A welding conduit has to turn with the robot's forearm roll. Please design the support that carries its clamp.

Take the roll axis and the front face of the turning flange as datum. The flange is 176 mm across. Three of its M8 screws can be shared: 78 mm from the axis, at -20°, 0° and +20°. The wrist's neck ahead of the flange reaches 52 mm from the axis on that side.

The clamp's foot is 94 by 48 mm, with two M6 screws 80 mm apart; the conduit's middle lies 31 mm above it. The foot must sit 136 mm from the axis, centred 39 mm behind the face, with the conduit turned 9° anticlockwise off the roll axis, as seen from outside. Behind the flange a fixed casing of 88 mm radius widens to 106 mm at 82 mm back. The conduit pulls with up to 150 N. Spatter. 1,000 a year.

The screws are in front of the flange and the clamp belongs behind it, so the part is an L that reaches over the rim: one strip of 6 mm S235 with a single bend.

The short leg lies on the flange face from 62 to 136 mm off the axis, 10 mm clear of the neck, with three 9 mm holes for the shared screws. The other leg runs back 65 mm at 130 to 136 mm from the axis. That is 42 mm outside the fixed casing, and it ends 17 mm before the casing widens.

The strip is 100 mm wide because the clamp's foot, turned by 9°, needs about that. Its two M6 threads are cut straight into the plate. 150 N along the arm, 94 mm above the outer screws, gives about 32 MPa across the hole row. Laser cutting and one bend need no tooling; powder coating keeps off rust. Both faces are masked round the three shared screws, which also hold the wrist: a coat there would creep and let them loosen. The two M6 threads are plugged while it is coated.

The model, in CadQuery:

```python
"""Wrist bracket. Takes the welding conduit round with the R axis, the forearm's roll.

X is the roll axis and points forward from the wrist's centre, so the flange's front face lies at x = -183.
Y points out to the clamp, and the shared screws' angles count from Y toward Z.
"""

import math
import cadquery as cq


def polar(radius, angle, centre=(0, 0)):
    return (centre[0] + radius * math.cos(math.radians(angle)), centre[1] + radius * math.sin(math.radians(angle)))


CLEAR = {3: 3.4, 4: 4.5, 5: 5.5, 6: 6.6, 8: 9, 10: 11, 12: 13.5, 16: 17.5, 20: 22}
REDUCERS = {
    "R": {"out_screw": 8, "out_holes": [polar(78, a + b) for a in range(0, 360, 90) for b in (-20, 0, 20)]},
}
BRACKET_T = 6
WRIST_FLANGE = -183
WRIST_BRACKET_Y, WRIST_CLAMP_X, WRIST_CLAMP_DIP = 136, -222, 9
CLAMPS = {"small": {"pitch": 68}, "large": {"pitch": 80}}


def clamp_size(name):
    """The size of the cable clamp at a named place; this conduit's, "wrist dress", is large."""
    return "large" if name in ("large", "base sleeve", "wrist dress", "gun dress", "horn") else "small"


def clamp_holes(name, at, turn=0):
    """The two screws of a cable clamp whose bundle runs at the angle turn."""
    return [polar(CLAMPS[clamp_size(name)]["pitch"] / 2, turn + side, at) for side in (90, -90)]


t = BRACKET_T
front, top, end = WRIST_FLANGE + t, WRIST_BRACKET_Y, WRIST_CLAMP_X - 26

# the folded strip: inner bend radius t, outer 2 * t
bracket = (
    cq.Workplane("XY", origin=(0, 0, -50))
    .moveTo(front, 62)
    .lineTo(front, top - 2 * t)
    .tangentArcPoint((front - 2 * t, top), relative=False)
    .lineTo(end, top)
    .lineTo(end, top - t)
    .lineTo(front - 2 * t, top - t)
    .tangentArcPoint((WRIST_FLANGE, top - 2 * t), relative=False)
    .lineTo(WRIST_FLANGE, 62)
    .close()
    .extrude(100)
)

# screws to the R reducer's output
flange_screws = (
    cq.Workplane("YZ", origin=(WRIST_FLANGE, 0, 0))
    .pushPoints(REDUCERS["R"]["out_holes"][:3])
    .circle(CLEAR[REDUCERS["R"]["out_screw"]] / 2)
    .extrude(t)
)

# screws of the cable clamp
clamp_screws = (
    cq.Workplane("XZ", origin=(0, WRIST_BRACKET_Y, 0))
    .pushPoints(clamp_holes("wrist dress", (WRIST_CLAMP_X, 0), -WRIST_CLAMP_DIP))
    .circle(6 / 2)
    .extrude(t)
)

result = bracket.cut(flange_screws).cut(clamp_screws)
```
